- One link of a small robot's track; each hinges to the next. Datum: the pins' plane and the track's middle.
- Pitch 9.1 mm when taut. Must fold 40 degrees toward the wheels.
- Pin: steel, 1.5 mm, 37.5 mm under a 2.4 mm head; a 3.2 mm knurl below the head, 1.61 mm mean; a groove 1.3 mm in diameter and 0.74 mm wide at mid-track.
- Wheels: 10 mm wide, centred. From tread to floor: 5.5 mm.
- Sprocket: two discs 2 mm thick, 9.5 mm either side of the middle; teeth 4.4 mm wide at the root.
- The robot's side wall is 24.5 mm from the middle.
- Pull 38 N; a wheel can push sideways with 32 N.
- Carpet, hard floors, dust. 420,000 a year.

At 420,000 a year this has to come out of the mould finished. It is ABS, with side cores for the pin bores.

Five knuckles at one end interleave with four at the other. The pin lies still in 1.55 mm bores and turns in 1.7 mm ones. Both bores are set back by their play, so the taut pitch is 9.1 mm. Either outermost knuckle can grip the knurl. A 1.41 mm waist in the middle one snaps into the groove and stops the pin walking out.

Two horns keep the wheel centred, 11 mm apart at the root and leaning away from it. They are 2.4 mm thick and 4 mm long. If one takes all 32 N at half its height, it sees roughly 25 MPa.

Two windows, 3.2 mm wide, let the teeth through. On the ground side a cross bar with slanted grooves gives grip, backed by 1.2 mm ribs. At 39 mm wide, the link passes the wall with 5 mm to spare.

The part in build123d (millimetres):

```python
"""Track link."""

from math import atan2, degrees, radians, tan
from build123d import *

SHEET = 2
SIDES = {"left": -1, "right": 1}
DRAFT = 1
PITCH = 9.1
TRACK_W = 39
KNUCKLE_R = 1.8
HINGE_PLAY = 0.2
HINGE_HALF, HINGE_LEAD_IN = 18.9, 0.3
BAR_KNUCKLES = [(-HINGE_HALF, -15.4), (-12.3, -6.7), (-2.7, 2.7), (6.7, 12.3), (15.4, HINGE_HALF)]  # y from, y to
FORK_KNUCKLES = [(a[1] + HINGE_PLAY, b[0] - HINGE_PLAY) for a, b in zip(BAR_KNUCKLES, BAR_KNUCKLES[1:])]
BAR_W, BAR_TOP, BAR_HALF, BAR_R = 2.2, 3.7, 16.6, 0.5
PIP_D, PIP_DEPTH = 0.9, 0.3
SIPE_W, SIPE_ANGLE = 0.5, 30  # slanted grooves across the bar, as deep as the pip
RIB_W, RIB_TOP, RIB_END = 1.2, 3, 6.8  # ribs as thin as will fill
RIB_Y = (2.1, 7.3, 11.7, 16)
CLEAT_X, CLEAT_W, CLEAT_H = 3.3, 1, 0.5  # on each end of the shoe
TOOTH_WINDOW_W, TOOTH_WINDOW_X = 3.2, 2.2
HORN_H, HORN_L, HORN_TIP_L, HORN_R = 5.5, 4, 3.2, 1.2
HORN_Y, HORN_TIP_Y = (5.5, 7.9), (5.9, 7.2)  # its two flanks at the root and at the tip
HORN_CHAMFER, HORN_ROOT_R = 0.6, 0.4
PIN_D = 1.5
SEAT_BORE = 1.6
WAIST_D, WAIST_L, WAIST_FLANK = 1.41, 0.4, 15  # a waist in the middle knuckle lies in the pin's groove, and keeps it from walking out
BAR_BORE, FORK_BORE = 1.55, 1.7  # the pin lies still in the one and turns in the other
BAR_BORE_X, FORK_BORE_X = (BAR_BORE - PIN_D) / 2, PITCH - (FORK_BORE - PIN_D) / 2
PILLAR_L = 17
TOOTH_ROW_Y = (PILLAR_L + SHEET) / 2


def turned(profile):
    """A solid of revolution about z from points (radius, z)."""
    with BuildPart() as part:
        with BuildSketch(Plane.XZ):
            Polygon(*profile, align=None)
        revolve(axis=Axis.Z)
    return part.part


def across(y):
    """A sketch plane in (x, z) whose extrusions of a negative amount run toward +y."""
    return Plane.XZ.offset(-y)


ALONG_PIN = Rot(-90, 0, 0)  # turns z into y


def horn():
    """The guide horn on the link's +y side: a wedge with a round tip, its two corners chamfered on the wheel's side."""
    with BuildPart() as part:
        for z, length, (inner, outer) in ((-KNUCKLE_R, HORN_L, HORN_Y), (-KNUCKLE_R - HORN_H, HORN_TIP_L, HORN_TIP_Y)):
            with BuildSketch(Plane.XY.offset(z)) as section:
                with Locations((PITCH / 2, (inner + outer) / 2)):
                    Rectangle(length, outer - inner)
                chamfer(section.vertices().group_by(Axis.Y)[0], HORN_CHAMFER)
        loft(ruled=True)
        with BuildSketch(Plane.XZ) as side:
            with Locations((PITCH / 2, -KNUCKLE_R - HORN_H / 2)):
                Trapezoid(HORN_L, HORN_H, degrees(atan2(2 * HORN_H, HORN_L - HORN_TIP_L)), rotation=180)
            fillet(side.vertices().group_by(Axis.Y)[0], HORN_R)
        extrude(amount=-TRACK_W, mode=Mode.INTERSECT)
    return part.part


def bar_bore():
    """The pin's way through the bar end: a seat with a lead-in at each edge, then the plain bore, and the waist in the middle."""
    step, seat, c = sum(FORK_KNUCKLES[-1]) / 2, SEAT_BORE / 2, HINGE_LEAD_IN
    half = [(0, TRACK_W), (seat + c, TRACK_W), (seat + c, HINGE_HALF), (seat, HINGE_HALF - c), (seat, step), (0, step)]
    waist = [(KNUCKLE_R / 2, (WAIST_L + (KNUCKLE_R - WAIST_D) / tan(radians(WAIST_FLANK))) / 2), (WAIST_D / 2, WAIST_L / 2)]
    with BuildPart() as bore:
        with BuildSketch(Plane.XZ):
            with Locations((BAR_BORE_X, 0)):
                Circle(BAR_BORE / 2)
        extrude(amount=step, both=True)
        add(ALONG_PIN * turned(waist + [(r, -y) for r, y in reversed(waist)]), mode=Mode.SUBTRACT)
        add([ALONG_PIN * turned([(r, side * y) for r, y in half]) for side in SIDES.values()])
    return bore.part


clear = KNUCKLE_R + HINGE_PLAY
with BuildPart() as link:
    with BuildSketch(Plane.XY.offset(-KNUCKLE_R)):  # the shoe, with a finger to each knuckle
        with Locations((PITCH / 2, 0)):
            Rectangle(PITCH - 2 * clear, TRACK_W)
        for x, knuckles in ((clear / 2, BAR_KNUCKLES), (PITCH - clear / 2, FORK_KNUCKLES)):
            for a, b in knuckles:
                with Locations((x, (a + b) / 2)):
                    Rectangle(clear, b - a)
    extrude(amount=KNUCKLE_R)
    add([horn(), horn().mirror(Plane.XZ)])  # the wheels run between the two horns
    fillet(link.edges().filter_by_position(Axis.Z, -KNUCKLE_R, -KNUCKLE_R).filter_by(
        lambda edge: abs(edge.center().X - PITCH / 2) < HORN_L / 2 + HINGE_PLAY and abs(edge.center().Y) < HORN_Y[1] + HINGE_PLAY), HORN_ROOT_R)
    with BuildSketch():
        with Locations((TOOTH_WINDOW_X, -TOOTH_ROW_Y), (TOOTH_WINDOW_X, TOOTH_ROW_Y)):
            Rectangle(PITCH, TOOTH_WINDOW_W, align=(Align.MIN, Align.CENTER))
    extrude(amount=-KNUCKLE_R - HORN_H, mode=Mode.SUBTRACT)
    for a, b in BAR_KNUCKLES:
        with BuildSketch(across(a)):
            Circle(KNUCKLE_R)
        extrude(amount=a - b)
    for a, b in FORK_KNUCKLES:  # chamfered, to find their way between the next link's
        c = HINGE_LEAD_IN
        add(Pos(PITCH, 0) * ALONG_PIN * turned([(0, a), (KNUCKLE_R - c, a), (KNUCKLE_R, a + c), (KNUCKLE_R, b - c), (KNUCKLE_R - c, b), (0, b)]))
    with BuildSketch(across(-BAR_HALF)) as bar:  # the cross bar bridges the neighbour's knuckles
        with Locations((0, (clear + BAR_TOP) / 2)):
            Trapezoid(BAR_W, BAR_TOP - clear, 90 - 3 * DRAFT)
        fillet(bar.vertices().group_by(Axis.Y)[-1], BAR_R)
    extrude(amount=-2 * BAR_HALF)
    with BuildSketch(Plane.XY.offset(BAR_TOP)):
        Circle(PIP_D / 2)
        for side in SIDES.values():
            with Locations(*[(0, side * y) for y in RIB_Y[:-1]]):
                Rectangle(2 * BAR_W, SIPE_W, rotation=-side * SIPE_ANGLE)
    extrude(amount=-PIP_DEPTH, mode=Mode.SUBTRACT)
    for a, b in BAR_KNUCKLES:
        a, b = max(a, -BAR_HALF), min(b, BAR_HALF)
        with Locations((0, (a + b) / 2, clear / 2)):
            Box(BAR_W, b - a, clear)
    for y in [side * y for y in RIB_Y for side in (-1, 1)]:
        with BuildSketch(across(y - RIB_W / 2)):
            Polygon((0, 0), (RIB_END, 0), (RIB_END, RIB_W / 2), (KNUCKLE_R + RIB_W, KNUCKLE_R / 2 + RIB_W / 2), (BAR_W / 2, RIB_TOP), (0, RIB_TOP), align=None)
        extrude(amount=-RIB_W)
    with Locations(*[(CLEAT_X, side * (BAR_HALF + HINGE_HALF) / 2, CLEAT_H / 2) for side in SIDES.values()]):
        Box(CLEAT_W, HINGE_HALF - BAR_HALF, CLEAT_H)
    with BuildSketch(Plane.XZ):
        with Locations((FORK_BORE_X, 0)):
            Circle(FORK_BORE / 2)
    extrude(amount=TRACK_W, both=True, mode=Mode.SUBTRACT)
    add(bar_bore(), mode=Mode.SUBTRACT)

result = link.part
```
